- Holds a depth camera behind the front panel of a rover, looking 25° down at the ground where an arm picks up samples.
- Camera: 90 wide x 25 high x 25 mm deep, 75 g. Two M3 threads in its back, 45 mm apart on the centre line; its USB plug leaves the back 36 mm to one side of centre.
- Panel: vertical, 2 mm thick, with two 4.5 mm holes 112 mm apart on a level line. Its window, 96 x 26 mm, is centred 6 mm below that line.
- The camera must not touch the panel, and its aim must survive rough driving.
- Screws into the holder are put in from outside the panel and taken out again for service.
- One a year.

One piece sets the angle, so there is nothing to adjust or shake loose. It is a shallow U: a 4 mm back that the camera is screwed to, and a 15 mm wide post at each end. The posts' front faces are cut at 25° to the back, so tightening them against the panel aims the camera.

The opening between the posts is 96 mm for the 90 mm camera. The camera is set back far enough that its upper front edge clears the panel by about 1.6 mm. The USB plug reaches the camera through a 15 mm hole in the back. The housing of a USB-C plug may be 12.35 x 6.5 mm, so with a 10 mm hole it would stop on the 4 mm back with the plug only partly in. From corner to corner it may measure 13.96 mm, and printed holes tend to come out small, so 14 mm would be too tight. The 15 mm hole passes the housing either way round and leaves 1.5 mm of the back above and below.

The posts have 5 mm holes, 10 mm deep and square to the panel, for brass M4 inserts, since threads in plastic wear with repeated service. For a single piece I print it in PETG, lying on its back; the posts then grow straight up without support.

CAD program (CadQuery, mm):

```python
"""Camera holder, drawn square to the camera: z points along its view and y up across it.
The origin is 6 mm behind the panel's inner face, level with the panel's two screw holes and midway between them."""

import math

import cadquery as cq

CLEAR = {3: 3.4, 4: 4.5, 5: 5.5, 6: 6.6, 8: 8.5}
CAMERA_TILT = 25
CAMERA_SCREW = 22.5
HOLDER_L, CAMERA_BACK, CAMERA_FOOT, CAMERA_SETBACK, CAMERA_PLUG = 30, -26, 56, 6, 36
CAMERA_WINDOW = (96, 26)


def both(*points):
    """The points and their mirror images in x."""
    return [(s * x, y) for x, y in points for s in (-1, 1)]


tilt = math.radians(CAMERA_TILT)
normal = cq.Vector(0, math.sin(tilt), math.cos(tilt))
panel = cq.Workplane(cq.Plane(origin=normal * CAMERA_SETBACK, xDir=(1, 0, 0), normal=normal))

beyond_panel = panel.rect(4 * CAMERA_FOOT, 100).extrude(50)
window = (
    cq.Workplane("XY", origin=(0, 0, CAMERA_BACK))
    .rect(CAMERA_WINDOW[0], 18)
    .extrude(2 * CAMERA_SETBACK - CAMERA_BACK)
)

holder = (
    cq.Workplane("XY", origin=(0, 0, -HOLDER_L))
    .rect(2 * (CAMERA_FOOT + 7), 18)
    .extrude(HOLDER_L + 2 * CAMERA_SETBACK)
    .edges("|Z")
    .fillet(3)
    .cut(beyond_panel)
    .cut(window)
)
holder = (
    holder.copyWorkplane(cq.Workplane("XY"))
    .pushPoints(both((CAMERA_SCREW, 0)))
    .hole(CLEAR[3])
)
holder = (
    holder.copyWorkplane(cq.Workplane("XY"))
    .pushPoints([(CAMERA_PLUG, 0)])
    .hole(15)  # passes the housing of a USB-C plug either way round
)
holder = holder.copyWorkplane(panel).pushPoints(both((CAMERA_FOOT, 0))).hole(5, 10)

result = holder
```
